Design the left side wall of the mower's control console. It carries the lid and the charging socket.

Datum: machine's middle, on the console floor. Coordinates are x to the left, y toward the hood, z up, in mm.

- Outer face in plan: (243, −195), (140, −75), (140, 68).
- Floor: M6 threads at (146, −105) and (125, −45).
- Lid: underside at z = 120.5, edge 1.5 mm inside the wall's outer face, with holes at (118, 14) and (183, −156). Two lid tabs hang behind the slanting face, threaded at (227, −177) and (154, −92), z = 104.
- Engine guard: its sheet arrives at (243, −195) from (273, −470), with a hole at (245, −213), z = 57.
- Socket: M20, at (173, −113), z = 70.
- Controller box: inside x = 100, up to z = 74.

People press on the lid. The lid goes on last, so nobody can reach inside then. 200 a year.

Two upright faces with one bend between them follow the plan, and the bend makes the wall stand stiffly under the lid. I laser-cut and fold it from 1.52 mm DC01, 120.5 mm high. The lid's edge ends at the wall's inner face, so the lid rests on the two top tabs.

Everything else is tabs. Two turn in at the bottom, 26 mm deep, and are screwed to the floor from above before the lid goes on; they end 14 mm or more from the controller box. Two turn in at the top, 31 and 36 mm deep, under the lid's holes. One 32 mm tab reaches behind the guard's sheet. The top tabs and the guard's tab have clinch nuts, because those screws are driven from outside, the lid's with the console shut.

The slanting face has two 6.6 mm holes for the lid's hanging tabs and a 20.2 mm hole for the socket, which is fitted while the wall is still on the bench. It is painted black.

The model, in build123d:

```python
"""Left console. Drawn as its right-hand twin and then mirrored: x runs to the right here, so the finished wall lies at negative x."""

import math
from functools import cache
from build123d import *
from build123d.topology import SkipClean

X = Vector(1, 0, 0)
Z = Vector(0, 0, 1)
SKIN = 1.52
PLATE = 4.76
CLEAR = {3: 3.2, 4: 4.5, 5: 5.5, 6: 6.6, 8: 9, 10: 11, 12: 13}  # ISO 273
CLINCH_HOLE = {4: 5.4, 6: 8.7}
TOP_Z = 716
HOOD_Z = 594
GUARD_PLAN = [(150, -687), (273, -470), (243, -195), (140, -75), (140, 68)]


def polar(r, degrees, about=(0, 0)):
    return about[0] + r * math.cos(math.radians(degrees)), about[1] + r * math.sin(math.radians(degrees))


def spans(wheels):
    """The straight runs of a band round wheels (x, y, r), anticlockwise; r is negative where the band's back lies on the wheel."""
    runs = []
    for a, b in zip(wheels, wheels[1:] + wheels[:1]):
        out = math.degrees(math.atan2(b[1] - a[1], b[0] - a[0]) - math.acos((a[2] - b[2]) / math.dist(a[:2], b[:2])))
        runs.append((polar(a[2], out, a), polar(b[2], out, b), out))
    return runs


def hull(wheels, grow=0, plane=Plane.XY):
    wheels = [(x, y, r + grow) for x, y, r in wheels]
    runs = spans(wheels)
    with BuildSketch(plane) as sketch:
        with BuildLine():
            for (start, end, out), (onward, _, turned), wheel in zip(runs, runs[1:] + runs[:1], wheels[1:] + wheels[:1]):
                Line(start, end)
                ThreePointArc(end, polar(wheel[2], out + (turned - out) % 360 / 2, wheel), onward)
        make_face()
    return sketch.sketch


def sides_of(loop):
    return list(zip(loop, loop[1:] + loop[:1]))


def normal_of(loop):
    return sum((a.cross(b) for a, b in sides_of(loop)), Vector()).normalized()


def within(x, y, corners, margin=0):
    """Whether a point lies in a polygon, and that far from its sides."""
    inside = False
    for (ax, ay), (bx, by) in sides_of(corners):
        inside ^= (ay > y) != (by > y) and x < ax + (y - ay) * (bx - ax) / (by - ay)
        f = min(1, max(0, ((x - ax) * (bx - ax) + (y - ay) * (by - ay)) / ((bx - ax) ** 2 + (by - ay) ** 2)))
        if math.hypot(ax + f * (bx - ax) - x, ay + f * (by - ay) - y) < margin:
            return False
    return inside


def perforation(loop, field, size):
    """Hexagons in staggered rows over a field of one panel, clear of the panel's edges and bends. The rows are level, or run as size says."""
    (pitch, flats, *way), normal = size, normal_of(loop)
    row = way[0] if way else X if abs(normal.X) < 0.01 else Z.cross(normal)
    plane = Plane(loop[0], x_dir=row, z_dir=-normal if way and normal.cross(row).Z < 0 else normal)
    edge, area = ([tuple(plane.to_local_coords(Vector(p)))[:2] for p in points] for points in (loop, field))
    (x0, y0), rise = area[0], pitch * math.sqrt(3) / 2
    reach = round(max(math.dist(p, area[0]) for p in area) / rise) + 1
    centres = [(x0 + pitch * (i + j % 2 / 2 + 0.25), y0 + rise * (j + 0.5)) for j in range(-reach, reach) for i in range(-reach, reach)]
    cells = [[polar(flats / math.sqrt(3), 30 + 60 * k, c) for k in range(6)] for c in centres if within(*c, area) and within(*c, edge, flats / 2 + 6.5)]
    return [Wire.make_polygon([plane.origin + plane.x_dir * x + plane.y_dir * y for x, y in cell]) for cell in cells]


def shared_edge(parent, child):
    for a, b in sides_of(parent):
        u = (b - a).normalized()
        for c, d in sides_of(child):
            if max((p - a).cross(u).length for p in (c, d)) < 1e-3:
                low, high = sorted((p - a).dot(u) for p in (c, d))
                if min(high, (b - a).length) - max(low, 0) > 5:
                    return a, u, (0, (b - a).length), (low, high), (d - c).dot(u) > 0


def fold(t, out, panels, holes=(), vents=(), radius=None, datum=(0, 0, 0)):
    """Sheet metal feature. panels: the corners of each flat on the side that faces out (a fourth number rounds the corner);
    a panel that shares an edge with an earlier one is bent from it. holes: (point, diameter) or (point, width, end point).
    vents: (panel, field, perforation). The piece's origin is put at datum."""
    radius, datum = radius or t, Vector(datum)
    loops = [[Vector(*tuple(p)[:3]) - datum for p in panel] for panel in panels]
    if normal_of(loops[0]).dot(Vector(out)) < 0:
        loops[0].reverse()
    faces, bends = [], []
    for k, loop in enumerate(loops):
        if k:
            j, (a, u, own, other, backward) = next((j, edge) for j in range(k) if (edge := shared_edge(loops[j], loop)))
            if backward:
                loop.reverse()
        face = Face(Wire.make_polygon(loop))
        for p in (p for p in map(tuple, panels[k]) if len(p) > 3):
            face = face.fillet_2d(p[3], [face.vertices().sort_by_distance(Vector(p[:3]) - datum)[0]])
        faces.append(face)
        if k:
            n0, n1 = normal_of(loops[j]), normal_of(loop)
            angle = math.atan2(n0.cross(n1).dot(u), n0.dot(n1))
            r = radius + t * (angle > 0)
            setback, tangents = r * math.tan(abs(angle) / 2), []
            for i, inward, (low, high) in ((j, n0.cross(u), own), (k, u.cross(n1), other)):
                strip = [a + u * s + inward * w for s, w in ((low - 4, -1), (high + 4, -1), (high + 4, setback), (low - 4, setback))]
                faces[i] = faces[i].cut(Face(Wire.make_polygon(strip))).faces().sort_by(SortBy.AREA)[-1]
                tangents.append((i, a + inward * setback))
            bends.append((tangents, u, n0, angle, r, max(own[0], other[0]), min(own[1], other[1])))
    solids = []
    for tangents, u, n0, angle, r, low, high in bends:
        for i, origin in tangents:
            ends = [(Vector(v) - origin).dot(u) for v in faces[i].vertices() if (Vector(v) - origin).cross(u).length < 1e-3]
            low, high = max(low, min(ends)), min(high, max(ends))
        a, b = (tangents[0][1] + u * s for s in (low, high))
        root = Face(Wire.make_polygon([a, b, b - n0 * t, a - n0 * t]))
        solids.append(Solid.revolve(root, abs(math.degrees(angle)), Axis(a - n0 * math.copysign(r, angle), u * math.copysign(1, angle))))
    for k, (loop, face) in enumerate(zip(loops, faces)):
        plane = Plane(loop[0], z_dir=normal_of(loop))
        edge = [tuple(plane.to_local_coords(p))[:2] for p in loop]
        wires = [w for i, field, size in vents if i == k for w in perforation(loop, [Vector(p) - datum for p in field], size)]
        for point, d, *end in holes:
            x, y, depth = plane.to_local_coords(Vector(point) - datum)
            if abs(depth) < t + PLATE and within(x, y, edge):
                far = tuple(plane.to_local_coords(Vector(end[0]) - datum))[:2] if end else None
                wires.append((hull([(x, y, d / 2), (*far, d / 2)]).wire() if end else Wire.make_circle(d / 2).moved(Pos(x, y))).moved(plane.location))
        solids.append(Solid.extrude(Face(face.outer_wire(), wires), plane.z_dir * -t))
    with SkipClean():
        add(solids[0].fuse(*solids[1:], tol=1e-4) if bends else solids[0], clean=False)


def flange(a, b, way):
    a, b, way = Vector(a), Vector(b), Vector(way)
    return [a, b, (*(b + way), 3), (*(a + way), 3)]


def handed(part, side):
    """The left-hand twin of a right-hand piece."""
    if side > 0:
        return part
    with BuildPart() as twin:
        add(mirror(part, Plane.YZ, mode=Mode.PRIVATE), clean=False)
    return twin.part


CONSOLE = (0, 0, HOOD_Z)  # datum of the console
A, B, C, D, E = (Vector(*p) for p in GUARD_PLAN)


def outward(p, q):
    return (q - p).cross(Z).normalized()


def on_wall(p, q, s, z, inset=0):
    """A point on the guard's wall from p to q; a negative s counts back from q."""
    return (p if s >= 0 else q) + (q - p).normalized() * s + Z * z - outward(p, q) * inset


def mitre(p, q, r, z, first, second):
    """Where the walls p-q and q-r meet, each moved in by its own amount."""
    start, u, n = on_wall(p, q, 0, z, first), (q - p).normalized(), outward(q, r)
    return start + u * (((q - start).dot(n) - second) / u.dot(n))


GUARD_SCREWS = {
    "front": [(on_wall(A, B, 19, 429), outward(A, B))],
    "rim": [(on_wall(A, B, 77, 691), outward(A, B)), (on_wall(A, B, 186, 700), outward(A, B)), (on_wall(B, C, 138, 700), outward(B, C))],
    "cover": [(on_wall(A, B, 185, 578), outward(A, B)), (on_wall(B, C, 180, 607), outward(B, C))],
    "console": [(on_wall(B, C, -18, 651), outward(B, C))],
    "lid": [(on_wall(C, D, 24, 698), outward(C, D)), (on_wall(C, D, -22, 698), outward(C, D))],
    "top": [(Vector(118, 14, TOP_Z), Z), (on_wall(C, D, 69, TOP_Z, 20), Z)],
}
CONSOLE_FEET = [on_wall(C, D, 132, HOOD_Z + SKIN, 15), on_wall(D, E, 30, HOOD_Z + SKIN, 15)]
SOCKET_AT = on_wall(C, D, 108, 664)


def through(*kinds):
    return [(p, CLEAR[6]) for kind in kinds for p, _ in GUARD_SCREWS[kind]]


def clinched(*kinds):
    return [(p, CLINCH_HOLE[6]) for kind in kinds for p, _ in GUARD_SCREWS[kind]]


def console_side(controls):
    top, corner = TOP_Z - SKIN, mitre(B, C, D, 0, SKIN, 0)
    slant = [corner + Z * HOOD_Z, D + Z * HOOD_Z, D + Z * top, corner + Z * top]
    side = [D + Z * HOOD_Z, E + Z * HOOD_Z, E + Z * top, D + Z * top]
    tabs = [
        flange(corner + Z * 630, corner + Z * 672, (B - C).normalized() * 32),
        flange(on_wall(D, E, 65, top), on_wall(D, E, 113, top), X * -36),
        flange(on_wall(C, D, 54, top), on_wall(C, D, 84, top), outward(C, D) * -31),
        flange(on_wall(C, D, 116, HOOD_Z), on_wall(C, D, 148, HOOD_Z), outward(C, D) * -26),
        flange(on_wall(D, E, 12, HOOD_Z), on_wall(D, E, 48, HOOD_Z), X * -26),
    ]
    with BuildPart() as part:
        fold(SKIN, outward(C, D), [slant, side, *tabs], through("lid") + clinched("console", "top") + [(p, CLEAR[6]) for p in CONSOLE_FEET] + controls, datum=CONSOLE)
    return part.part


@cache
def make_left_console():
    return handed(console_side([(SOCKET_AT, 20.2)]), -1)


result = make_left_console()
```
